Above the battery of a reception robot, two circuit boards and a docking sensor need a common carrier. Positions are from the robot's axis, x to the side and y to the back.

- Stand on four hexagon posts, their tops 148 mm above the floor, at (±140, 95) and (±60, 180). The M4 studs of further posts pass through and clamp it.
- Carry a power board on a 110 x 74 mm hole pattern about (-62, 119), and a computer on 90 x 62 mm about (62, 119). Both stand on M3 standoffs, 8 mm above the tops of the posts, and are screwed from above.
- Hang the docking sensor underneath, from M3 screws at (±15, 205).
- Leave the mast alone, which ends at y 60, and stay inside a shell of 216 mm radius.
- The battery's strap lies 10 mm below.
- Total load 0.5 kg; 1,000 a year.

Nothing here needs a bend, so the deck is a flat laser-cut sheet of 5052 aluminium, 2 mm thick and about 170 g.

Its load is small. If a strip 100 mm wide carried all 5 N in the middle of the 280 mm between the front posts, it would see about 5 MPa. The thickness serves the fastening: eight standoffs are pressed into 4.2 mm holes, so no nuts hang down toward the battery's strap.

The outline follows the room. The front edge is straight at y 74, 14 mm behind the mast. The rear corners are cut back to follow the shell, and a tongue 48 mm wide runs on to y 212 to reach the docking sensor's screws. Its farthest corner lies 213 mm from the axis. All outer corners are rounded to 6 mm for the hands that plug in the cables.

The model, in FreeCAD:

```python
"""Electronics deck. x and y are the robot's; z = 0 is the deck's underside, 148 mm above the floor."""

import FreeCAD as App
import Part
from FreeCAD import Vector

SIDES = (1, -1)  # the robot's left is +x
CLEAR = {3: 3.4, 4: 4.5, 5: 5.5, 6: 6.6, 8: 9}  # ISO 273 medium
STANDOFF_HOLE = 4.2
SHEET = 2
POSTS = [(s * x, y) for x, y in ((140, 95), (60, 180)) for s in SIDES]
DECK_OUTLINE = [(148, 74), (148, 130), (120, 168), (68, 189), (24, 189), (24, 212)]
BOARD_INSET = 5
POWER_BOARD, POWER_BOARD_AT = (120, 84), (-62, 119)
NAV_COMPUTER, NAV_COMPUTER_AT = (100, 72), (62, 119)
DOCK_SENSOR_PITCH = 30
DOCK_SENSOR_Y = 205


def corners(w, h):
    return [(s * w / 2, t * h / 2) for s in SIDES for t in SIDES]


def rod(d, z0, z1, at=(0, 0)):
    return Part.makeCylinder(d / 2, z1 - z0, Vector(*at, z0))


def pierce(piece, d, spots, reach=5):
    """Round holes in the piece, square to the XY plane and this far to both sides of it."""
    return piece.cut([rod(d, -reach, reach, at) for at in spots])


def board_holes(size, at=(0, 0)):
    return [(at[0] + x, at[1] + y) for x, y in corners(*(v - 2 * BOARD_INSET for v in size))]


DOCK_SENSOR_BOLTS = [(s * DOCK_SENSOR_PITCH / 2, DOCK_SENSOR_Y) for s in SIDES]
DECK_STANDOFFS = board_holes(POWER_BOARD, POWER_BOARD_AT) + board_holes(NAV_COMPUTER, NAV_COMPUTER_AT)

outline = [Vector(x, y, 0) for x, y in DECK_OUTLINE + [(-x, y) for x, y in DECK_OUTLINE[::-1]]]
deck = Part.Face(Part.makePolygon(outline + outline[:1])).extrude(Vector(0, 0, SHEET))
deck = deck.makeFillet(6, [e for e in deck.Edges if e.BoundBox.ZLength > SHEET / 2])
deck = pierce(deck, CLEAR[4], POSTS)
deck = pierce(deck, CLEAR[3], DOCK_SENSOR_BOLTS)
deck = pierce(deck, STANDOFF_HOLE, DECK_STANDOFFS)

result = deck
Part.show(result)
```
